At each end of a motor's stator, the coil ends must be kept off the steel and held in place while a needle winds them. The steel has a 31 mm bore and 12 teeth, 4 mm wide and 30° apart, with slot floors at radius 24.6 mm. Four pegs, 1.5 mm across and 0.25 mm high, stand on a 46 mm circle at one end. Slot liners 0.2 mm thick stand 2.5 mm out of the steel. Each coil has 50 turns of 0.5 mm wire, between radii of 17.6 and 24.4 mm. The stator slides into a warmed housing, and its leading end goes on into a 55 mm bore. On the way, in line with one tooth, a 2.5 mm pin reaches in to radius 26.9 mm and must be found blind; at the other end four 1.3 mm wires leave at the same angle. Coils reach about 120 °C. We need 40,000 a year, the same piece for both ends.

Glass-filled, flame-retardant PA6 is moulded in a plain two-plate tool. The plate is 2.5 mm thick, level with the liners' ends. On each tooth a saddle 0.5 mm high and 4.4 mm wide, with 0.4 mm edges, lifts the wire over the liners' cut edges.

A fence 4 mm high round the rim and lips 2.5 mm high at the bore keep the turns from sliding off. The outside is 54.6 mm, which leaves 0.2 mm all round in the bore.

One notch does both jobs in the rim. It is 3 mm wide through the plate and flares to 7 mm at the top of the fence, so it leads the stator onto the pin at one end and lets the wires out at the other. Four shallow pits clear the steel's pegs. Opposite the notch, a flat 0.6 mm deep takes the gate and keeps its stub off the bore.

The model, in CadQuery:

```python
"""End insulator."""

from math import cos, radians, sin, sqrt, tan
import cadquery as cq

MOULD_DRAFT = 0.75
TEETH = 12
STATOR_D, AIR_BORE = 56, 31
TOOTH_W, TOOTH_TIP, SLOT_MOUTH, SLOT_R = 4, 16.3, 2.4, 0.3
YOKE, FLOOR_ARC = 3.4, 16  # the back iron is even all round: each slot's floor is an arc about the shaft, with a short flat at each end
FLOOR_R = STATOR_D / 2 - YOKE
DIMPLES = 4
DIMPLE_CIRCLE = 46
DIMPLE_D = 1.5
DIMPLE_H = 0.25
CREEPAGE = 2.5  # liners and insulator plates stand so far beyond the stack
LINER_T = 0.2
INSULATOR_D, INSULATOR_BORE = 54.6, 31.2
SADDLE_H, SADDLE_R = 0.5, 0.4  # carry the wire over the liners' edges
FENCE_H, FENCE_T, LIP_H, LIP_T = 4, 1, 2.5, 1.1  # keep the coil ends in place
NOTCH_R, NOTCH_W, NOTCH_MOUTH = 26, 3, 7  # leads the stator onto its pin at the front, and lets the tails out at the rear
GATE_FLAT, FENCE_DRAFT = 0.6, 1.5  # the insulator is gated on a flat in its rim, which keeps the vestige clear of the housing
COIL_INNER = 17.6


def polar(radius, angle):
    return radius * cos(radians(angle)), radius * sin(radians(angle))


HALF_PITCH = 180 / TEETH
FLOOR_LEAN = HALF_PITCH - FLOOR_ARC / 2  # of the floor's flats, from square to their teeth
TOOTH_ROOT = FLOOR_R / cos(radians(FLOOR_LEAN)) - TOOTH_W / 2 * tan(radians(FLOOR_LEAN))


def slot_corners(mouth):
    """Corners of the slot that lies about +x, starting at 'mouth' along its lower tooth's lip. The middle one is rounded to the floor's arc."""
    on_tooth = [mouth, (TOOTH_TIP, TOOTH_W / 2), (TOOTH_ROOT, TOOTH_W / 2), polar(FLOOR_R / cos(radians(FLOOR_ARC / 2)), HALF_PITCH)]
    c, s = polar(1, HALF_PITCH)
    lower = [(x * c + y * s, y * c - x * s) for x, y in on_tooth]
    return lower + [(x, -y) for x, y in lower[-2::-1]]


def slot_outline():
    """The slot with its opening, which runs out into the bore."""
    lip = TOOTH_TIP * tan(radians(HALF_PITCH)) - SLOT_MOUTH / 2 / cos(radians(HALF_PITCH))
    return [(AIR_BORE / 2 - 1, -SLOT_MOUTH / 2), *slot_corners((TOOTH_TIP, lip)), (AIR_BORE / 2 - 1, SLOT_MOUTH / 2)]


COIL_WINDOW = TOOTH_W + 2 * LINER_T


def insulator_outline(z, inset=0.0):
    """The insulator's rim at height z, with the gate's flat opposite the notch."""
    radius = INSULATOR_D / 2 - inset
    flat = radius - GATE_FLAT
    half = sqrt(radius**2 - flat**2)
    return (
        cq.Workplane("XY", origin=(0, 0, z))
        .moveTo(half, -flat)
        .threePointArc((0, radius), (-half, -flat))
        .close()
    )


top, lip = CREEPAGE + FENCE_H, COIL_INNER - LIP_T

corners = slot_outline()
slot_sketch = (
    cq.Sketch()
    .polygon([*corners, corners[0]])
    .vertices("not >X")
    .fillet(SLOT_R)
    .reset()
    .vertices(">X")
    .fillet(FLOOR_R)
    .reset()
)
slot = cq.Workplane("XY").placeSketch(slot_sketch).extrude(CREEPAGE)

fence = (
    insulator_outline(CREEPAGE)
    .extrude(FENCE_H, taper=FENCE_DRAFT)
    .cut(insulator_outline(top, FENCE_T - FENCE_H * tan(radians(FENCE_DRAFT))).extrude(-FENCE_H, taper=FENCE_DRAFT))
)

saddle = (
    cq.Workplane("XY", origin=(lip, 0, CREEPAGE))
    .box(TOOTH_ROOT - lip, COIL_WINDOW, SADDLE_H, centered=(False, True, False))
    .edges("|X and >Z")
    .fillet(SADDLE_R)
    .union(
        cq.Workplane("XY", origin=(lip + LIP_T / 2, 0, CREEPAGE))
        .rect(LIP_T, COIL_WINDOW)
        .extrude(LIP_H, taper=MOULD_DRAFT)
    )
)

insulator = insulator_outline(0).extrude(CREEPAGE).cut(cq.Workplane("XY").circle(INSULATOR_BORE / 2).extrude(CREEPAGE))
for i in range(TEETH):
    insulator = insulator.cut(slot.rotate((0, 0, 0), (0, 0, 1), HALF_PITCH + i * 360 / TEETH))
insulator = insulator.union(fence)
for i in range(TEETH):
    insulator = insulator.union(saddle.rotate((0, 0, 0), (0, 0, 1), i * 360 / TEETH))

notch = (
    cq.Workplane("XZ", origin=(0, NOTCH_R, 0))
    .polyline([(-NOTCH_W / 2, 0), (NOTCH_W / 2, 0), (NOTCH_W / 2, CREEPAGE), (NOTCH_MOUTH / 2, top), (-NOTCH_MOUTH / 2, top), (-NOTCH_W / 2, CREEPAGE)])
    .close()
    .extrude(-2 * FENCE_T)
)
# pits that sit on the pegs of the last sheet
pits = (
    cq.Workplane("XY")
    .polarArray(DIMPLE_CIRCLE / 2, 0, 360, DIMPLES)
    .circle(DIMPLE_D / 2 + 0.1)
    .extrude(DIMPLE_H + 0.1)
)

result = insulator.cut(notch).cut(pits)
```
